The elevator mast of a competition robot is over a metre tall and has to be held sideways. A diagonal member ties its head to a plate low on the frame.

- Datum: the uppermost rivet; distances run down the member, which leans 22 degrees from plumb.
- At the head a plate lies in front, with 5 mm rivets at 0, 12.7, 25.4 and 38.1 mm.
- At the foot a plate lies behind, with rivets at 850.9, 889.0 and 927.1 mm.
- The facing sides of the two plates are 25.4 mm apart.
- Load: 1 kN, push or pull.
- A 12 mm cable sleeve runs up the member and is tied to it.
- Weight high up counts; stay under 0.5 kg. One is built.

The two plates lie on opposite sides, 25.4 mm apart. A 25.4 mm square tube fills that gap exactly, so both ends rivet flat without packing. I take 6061 tube with a 1.6 mm wall, saw it to 1,016 mm and drill it every 12.7 mm through all four sides. All seven rivets fall on that grid. The tube runs on 76 mm past the last one.

Push matters more than pull, because a long strut can buckle. Over the 813 mm between the joints, the plain tube would buckle at about 15 kN. The holes lower that somewhat, but the load is only 1 kN. At a row of holes some 120 mm² remain, so the direct stress is 8 MPa.

It weighs about 0.39 kg. The cable ties go round the whole tube and need no holes of their own.

CAD program (build123d, mm):

```python
"""Brace. It lies along x, with its upper end at x = 0; the uppermost rivet, the brief's datum, is at x = 12.7."""

from build123d import *

INCH = 25.4
GRID, GRID_HOLE = 12.7, 5.1  # hole pattern of the tubes; takes a 5 rivet or an M5 screw
THIN_WALL = 1.6
BRACE_L = 1016


def grid_stations(length):
    return [k * GRID for k in range(1, int(length / GRID + 0.01))]


def grid_rows(side):
    return (-GRID, 0, GRID) if side > INCH else (0,)


length = BRACE_L
wide = INCH
high = INCH
wall = THIN_WALL
skip = 0

stations = grid_stations(length)
with BuildPart() as part:
    with BuildSketch(Plane.YZ):
        Rectangle(wide, high)
        Rectangle(wide - 2 * wall, high - 2 * wall, mode=Mode.SUBTRACT)
    extrude(amount=length)
    with Locations(*[(x, y) for x in stations for y in grid_rows(wide)]):
        Cylinder(GRID_HOLE / 2, 2 * high, mode=Mode.SUBTRACT)
    with Locations(*[(x, 0, z) for x in stations[skip:] for z in grid_rows(high)]):
        Cylinder(GRID_HOLE / 2, 2 * wide, rotation=(90, 0, 0), mode=Mode.SUBTRACT)

result = part.part
```
